The thumb button on top of a pocket drone works a small switch on the circuit board below. Datum: the top of the switch's knob when released, on the button's axis, z up, mm.

The knob is 3.5 across and travels 0.25 down. The switch's body, 6 x 6, tops at z -1.5 and must not be pressed. The roof's outside lies at z 8. Its hole is 12.3 across, with a notch 3.7 wide at the front that reaches 6.55 from the axis. Around the hole the roof's underside is flat, at z 6.3, and the space below it is free to 16 across down to z -1, and to 12 across from there down to the switch's body.

The button must not fall out, turn or rattle against the switch's body. Allow 0.3 of free lift, because the heights of shells, board and switch vary. A hard thumb gives 20 N. Make 100,000 a year.

The cap is 12 mm across, which leaves 0.15 mm all round in the hole. A key 3.4 mm wide at its front sits in the notch and stops it turning. A flange 14.6 mm across keeps it under the roof. The flange's face lies at z 6, which gives the 0.3 mm of lift.

Solid, the cap would sink as it cools, so it is hollowed to a 1.2 mm skin. A cross-shaped stem of two thin ribs reaches down to the knob. Ribs of 1.2 mm, like the skin, would widen to 1.36 mm where they meet it, and would sink a cross into the cap's top; about 60% of the skin is the usual limit. So they are 0.55 mm thick at their tips, which the draft brings to 0.7 mm at the skin. A 20 N thumb then presses on about 3.7 mm² of rib, or 5.5 MPa, which is little for ABS.

The ends of the ribs run on 0.95 mm past the knob's top as four feet, which centre the button with 0.2 mm of gap all round. Pressed right down, they still clear the switch's body by 0.3 mm.

It is one ABS moulding that draws straight up and down, parted at the flange. The bench only lays it on the switch.

The part in build123d (millimetres):

```python
"""Power button. It rests on the switch's knob; z = 0 is the face of its flange, which keeps it under the roof."""

from math import radians, tan
from build123d import *

DRAFT = 1  # degrees, on walls
RIB_DRAFT = 0.6  # degrees, on ribs, bosses and core pins
WALL = 1.2
RIB = 1
PLAY = 0.2
HEIGHT = 30
BUTTON_D = 12
BUTTON_KEY = 3.4
BUTTON_RIB = 0.55  # the stem's ribs at their tips; the draft brings them to 0.7 at the skin, so that they don't sink its top
BUTTON_FLANGE_D, BUTTON_SEAT, BUTTON_LIFT = 14.6, 28, 0.3  # its free lift takes up the tolerances of shells, board and switch
FLIGHT_Z = 16
FLIGHT_T = 1
SWITCH_W, SWITCH_H, SWITCH_BODY_H, SWITCH_KNOB, SWITCH_TRAVEL = 6, 5, 3.5, 3.5, 0.25  # 6 x 6 tactile switch
BELOW = (Align.CENTER, Align.CENTER, Align.MAX)


def lean(height, draft=DRAFT):
    return abs(height) * tan(radians(draft))


def rib(xs, ys, tip, root):
    """A rib or pocket that spans xs and ys at its tip and is wider toward its root."""
    grow = 2 * lean(root - tip, RIB_DRAFT)
    with BuildPart() as block:
        with BuildSketch(Plane((sum(xs) / 2, sum(ys) / 2, root), x_dir=(1, 0, 0), z_dir=(0, 0, tip - root))):
            Rectangle(abs(xs[1] - xs[0]) + grow, abs(ys[1] - ys[0]) + grow)
        extrude(amount=abs(root - tip), taper=RIB_DRAFT)
    return block.part


def pin(x, y, d, z0, z1):
    """A short parallel seat or spigot, which needs no draft."""
    return Solid.make_cylinder(d / 2, abs(z1 - z0), Plane((x, y, min(z0, z1))))


def button_plan(grow):
    """The round button, with the key at its front that stops it turning."""
    with BuildSketch() as plan:
        Circle(BUTTON_D / 2 + grow)
        Rectangle(BUTTON_KEY + 2 * grow, BUTTON_D / 2 + 0.4 + grow, align=(Align.CENTER, Align.MAX))
    return plan.sketch


top, knob = HEIGHT - BUTTON_SEAT - 0.05, FLIGHT_Z + FLIGHT_T + SWITCH_H - BUTTON_SEAT
foot = knob - SWITCH_H + SWITCH_BODY_H + SWITCH_TRAVEL + BUTTON_LIFT
with BuildPart() as button:
    extrude(button_plan(0), amount=top)
    chamfer(button.edges().group_by(Axis.Z)[-1], 0.2)
    # flange, and a cross-shaped stem whose four feet centre it on the knob
    Cylinder(BUTTON_FLANGE_D / 2, RIB, align=BELOW)
    add(pin(0, 0, BUTTON_D - 2 * WALL, -RIB, top - WALL), mode=Mode.SUBTRACT)
    long, thin = (-SWITCH_W / 2 - PLAY, SWITCH_W / 2 + PLAY), (-BUTTON_RIB / 2, BUTTON_RIB / 2)
    add([rib(long, thin, foot, top - 0.5), rib(thin, long, foot, top - 0.5)])
    add(pin(0, 0, SWITCH_KNOB + 0.4, foot, knob), mode=Mode.SUBTRACT)

result = button.part
```
